The first guard against dust and splash on a sealed ball bearing is a disc that turns with the inner ring, one on each side. Distances are from the ball plane outward.

- It is carried by the inner ring's ground land, 39.7 mm h6. On one side, screw threads break the land from 14.2 mm.
- The standing outer ring ends at 9 mm, with a 55 mm opening. The disc should close this opening as far as it can without touching.
- Behind it, the fixed seal reaches 7.9 mm, and 8.5 mm within 42 mm diameter.
- Speed: up to 6,300 r/min. Spent grease must still get out past it.
- Quantity: 100,000 a year.

This is a thin round pressing: 0.46 mm DC01 steel, blanked, dished, its collar drawn out of the hole, then tumbled and blackened.

The rim is 54.4 mm across, 0.3 mm clear of the opening all round. That gap is narrow enough to hold a ring of grease and wide enough to let spent grease leave. The rim's outer face lies flush with the outer ring at 9 mm. Inside 50 mm diameter the disc steps outward by 0.6 mm, so it clears the seal's lip by the same 0.6 mm as its rim clears the rest of the seal.

The collar's 39.6 mm bore presses onto the land with 0.1 mm of grip. This stretches it by 0.25%, past yield, so the hold depends little on the exact fit. The collar points outward, away from the seal, and ends at 12 mm, 2.2 mm short of the threads. Its bend has a 1 mm inside radius, about twice the sheet.

CAD program (CadQuery, mm):

```python
"""Flinger. A dished disc, with a collar drawn outward."""

import math

import cadquery as cq

LAND_D = 39.7
OUTER_W = 18
SHEET = 0.46
FLINGER_D, DISH_D, DISH_W, DISH_H, COLLAR_Z, BEND_R = 54.4, 50, 1.5, 0.6, 12, 1
FLINGER_BORE = LAND_D - 0.1  # press fit

rim_d = FLINGER_D
collar_z = COLLAR_Z

face, step = OUTER_W / 2 - SHEET, DISH_D / 2

bore_r = FLINGER_BORE / 2
dish_r, dish_z = step - DISH_W, face + DISH_H
bend = BEND_R + SHEET  # outside radius of the collar bend

# The slope of the dish, and the length its bends take from each straight
slope = math.atan2(DISH_H, DISH_W)
setback = bend * math.tan(slope / 2)
dr, dz = setback * math.cos(slope), setback * math.sin(slope)

# The sheet's thickness, square to the slope
tr, tz = SHEET * math.sin(slope), SHEET * math.cos(slope)

result = (
    cq.Workplane("XZ")
    # lower face, from the rim to the top of the collar
    .moveTo(rim_d / 2, face)
    .lineTo(step + setback, face)
    .tangentArcPoint((step - dr, face + dz), relative=False)
    .lineTo(dish_r + dr, dish_z - dz)
    .tangentArcPoint((dish_r - setback, dish_z), relative=False)
    .lineTo(bore_r + bend, dish_z)
    .tangentArcPoint((bore_r, dish_z + bend), relative=False)
    .lineTo(bore_r, collar_z)
    # upper face, back to the rim
    .lineTo(bore_r + SHEET, collar_z)
    .lineTo(bore_r + SHEET, dish_z + bend)
    .tangentArcPoint((bore_r + bend, dish_z + SHEET), relative=False)
    .lineTo(dish_r - setback, dish_z + SHEET)
    .tangentArcPoint((dish_r + dr + tr, dish_z - dz + tz), relative=False)
    .lineTo(step - dr + tr, face + dz + tz)
    .tangentArcPoint((step + setback, face + SHEET), relative=False)
    .lineTo(rim_d / 2, face + SHEET)
    .close()
    .revolve(360, (0, 0, 0), (0, 1, 0))
)
```
